Please design the cradle that a 500 mL round flask lies in while it is heated. The bulb is 105 mm across, and its centre is the datum. The flask comes straight down from above, and its lower half should be touched as evenly as possible.

A 250 W heating cord, 3 mm thick, will be sewn to the back. I expect up to 530 °C on the cradle's face if a flask boils dry.

The cradle hangs from the mouth of a steel housing. The mouth has a turned-down lip with a 60.5 mm inside radius, 0.8 mm thick, whose lower edge is 5.5 mm above the datum. Below it lies a flat ring, 59.5 mm inside radius, with its top at 4.7 mm and lacing holes on a 62.5 mm radius. Spacers behind the lip begin at 66 mm radius, and the housing's top closes the space at 11.7 mm. Hands may push down with 20 N. We need 6,000 a year.

A soft cradle follows blown glass better than a hard one and does not scratch it. I use a knitted glass fabric 1 mm thick, good for about 550 °C, stretched over a ball former and trimmed above the hem. The margin over the 530 °C peak on its face is small, and its back lies against the hotter cord, so both have to be tested.

Of fifteen rows, 6° apart, the lower twelve lie on a 52.5 mm radius, so the bulb rests on many rings. Between them the stitches sink 2 mm. From 75° up from the lowest point the wall stops following the ball and leans out 15°. At the bulb's widest level it stands almost 2 mm clear, so the flask enters without dragging.

At the top the fabric turns outward into a flat hem under the lip, where the lacing passes. The space between lip and ring is 0.8 mm, so the 1 mm hem is nipped. Its edge turns up 3 mm behind the lip, inside the spacers, and cannot slip out easily.

The model, in CadQuery:

```python
"""Nest."""

from math import cos, pi, radians, sin
import cadquery as cq

HEIGHT = 167
LIP_H = 7
BULB_R, NEST_DEPTH = 52.5, 65
BULB_Z = HEIGHT - NEST_DEPTH + BULB_R
HEM_Z = HEIGHT - LIP_H - BULB_Z  # top of the hem, above the bulb's centre
ROWS, ROW_ANGLE, FIRST_ROW, WALES = 15, 6, 5, 56
FLARE = 15  # its wall leans out so far toward the mouth
CLOTH, STITCH_DEEP, WALE_H = 1, 2, 1.6
HEM_R, HEM_H = 64.5, 3  # turned up behind the lip


def on_nest(r, rise):
    """Radius, height and slope of a round face that runs out into the nest's flare, so many degrees up from its pole."""
    slope = radians(min(rise, 90 - FLARE))
    on = BULB_R * (radians(rise) - slope)
    return r * sin(slope) + on * cos(slope), on * sin(slope) - r * cos(slope), slope


def knit_rings():
    """Each ring of the nest's inner face: radius, height, the face's slope, and how far the wales stand out."""
    rings = []
    for row in range(ROWS):
        for part, deep in (0, STITCH_DEEP), (0.3, 0), (0.7, 0):  # hollow, then the two edges of the row
            r, z, slope = on_nest(BULB_R + deep, FIRST_ROW + (row + part) * ROW_ANGLE)
            rings.append((r, z, slope, WALE_H * sin(slope) ** 2 if deep else 0))
    hem = (rings[-1][0] + 1.5, HEM_Z, 20), (HEM_R - 0.8, HEM_Z, 20), (HEM_R, HEM_Z + 0.8, 70), (HEM_R, HEM_Z + HEM_H, 90)
    return rings + [(r, z, radians(slope), 0) for r, z, slope in hem]


def knit_body(out):
    """The room inside the nest, grown by out."""
    wires = []
    for r, z, slope, wale in knit_rings():
        points = []
        for k in range(2 * WALES):
            radius, angle = r + out * sin(slope) - k % 2 * wale, k * pi / WALES
            points.append((radius * cos(angle), radius * sin(angle)))
        ring = cq.Workplane("XY", origin=(0, 0, z - out * cos(slope))).spline(points, periodic=True, makeWire=True)
        wires.append(ring.val())
    return cq.Workplane(obj=cq.Solid.makeLoft(wires, True))


result = knit_body(CLOTH).cut(knit_body(0))
```
